In a gripper for eight cans this plate, 1,500 a year, spreads suction from a lid above to a soft pad below, both 310 × 214 mm, and every gram of it is swung by a robot's wrist. From the plate's centre, can centres lie at x = ±33.1 and ±99.3, y = ±33.1; each row of four has its own suction port at (−37, ±38) and sensing port at (−62, ±22.5) in the lid. M4 screws come through the lid at (±140, ±62), (70, ±62), (±140, 0), (60, 0), (−71, ±52), (−15, ±52), (−81, 0), (−43, 0), (140, −97) and (140, −79), while four M5 heads at (±14, ±8), 5 mm high, and two 5 mm pins at (±23, 0), 4 mm long, stand down from it.

Since the wrist swings it, the plate should be light. At 310 × 214 × 10 mm the blank weighs about 0.70 kg in ABS, where aluminium would weigh 1.8 kg. It is flat with shallow pockets, so it is milled from plate, held down on tape.

Each row has a channel 22 mm wide in the top. It spans y = 20 to 42, which takes in the row of cans at 33.1, the suction port at 38 and the sensing port at 22.5. One straight slot thus serves all three. It is 3 mm deep, and a 4 mm hole leads down from it to each can. The small holes limit what one leaking can lets in.

A recess 1 mm deep and 5 mm wide round each channel holds its seal. The M4 threads use the full 10 mm, as ABS is soft. Pockets 5.5 mm deep clear the M5 heads, and two reamed holes take the pins.

The part in CadQuery (millimetres):

```python
"""Vacuum plate."""

import cadquery as cq


def grid(xs, ys):
    return [(x, y) for x in xs for y in ys]


def moved(points, by):
    return [(x + by[0], y + by[1]) for x, y in points]


GASKET = 1
RISER_BOLTS = grid((-14, 14), (-8, 8))
RISER_DOWELS = grid((-23, 23), (0,))
PAD = (310, 214, 5)  # length, width, corner radius
PAD_THICK = 10
CAN_PITCH = 66.2
CELL_PORT = 4
CHANNEL, CHANNEL_AT, CHANNEL_SEAL = (22, 3), grid((0,), (-31, 31)), 5  # one for each row of cans
CANS = grid([CAN_PITCH * (k - 1.5) for k in range(4)], (-CAN_PITCH / 2, CAN_PITCH / 2))
PAD_SCREWS = [*grid((-140, 70, 140), (-62, 62)), *grid((-140, 60, 140), (0,))]
EJECTORS = [(-37, -52), (-37, 52)]
EJECTOR_SCREWS = [(-34, 0), (22, 0)]
SWITCH_BOX_AT = (-62, 0)
SWITCH_BOX_SCREWS = [(-19, 0), (19, 0)]
MANIFOLD_AT = (140, -88)
MANIFOLD_SCREWS = grid((0,), (-9, 9))

CHANNEL_LENGTH = 3 * CAN_PITCH + CHANNEL[0]
PAD_TAPS = [
    *PAD_SCREWS,
    *(p for e in EJECTORS for p in moved(EJECTOR_SCREWS, e)),
    *moved(SWITCH_BOX_SCREWS, SWITCH_BOX_AT),
    *moved(MANIFOLD_SCREWS, MANIFOLD_AT),
]

# the plate, its top at z = 0
plate = cq.Workplane("XY").rect(PAD[0], PAD[1]).extrude(-PAD_THICK).edges("|Z").fillet(PAD[2])

# gasket recess
plate = (
    plate.pushPoints(CHANNEL_AT)
    .slot2D(CHANNEL_LENGTH + 2 * CHANNEL_SEAL, CHANNEL[0] + 2 * CHANNEL_SEAL)
    .cutBlind(-GASKET)
)

# vacuum channel
plate = plate.pushPoints(CHANNEL_AT).slot2D(CHANNEL_LENGTH, CHANNEL[0]).cutBlind(-CHANNEL[1])

# room for the riser's screws
plate = plate.pushPoints(RISER_BOLTS).circle(10 / 2).cutBlind(-5.5)

# dowels
plate = plate.pushPoints(RISER_DOWELS).circle(5 / 2).cutBlind(-4.5)

# suction ports
plate = plate.pushPoints(CANS).hole(CELL_PORT)

# lid
plate = plate.pushPoints(PAD_TAPS).hole(4)

result = plate
```
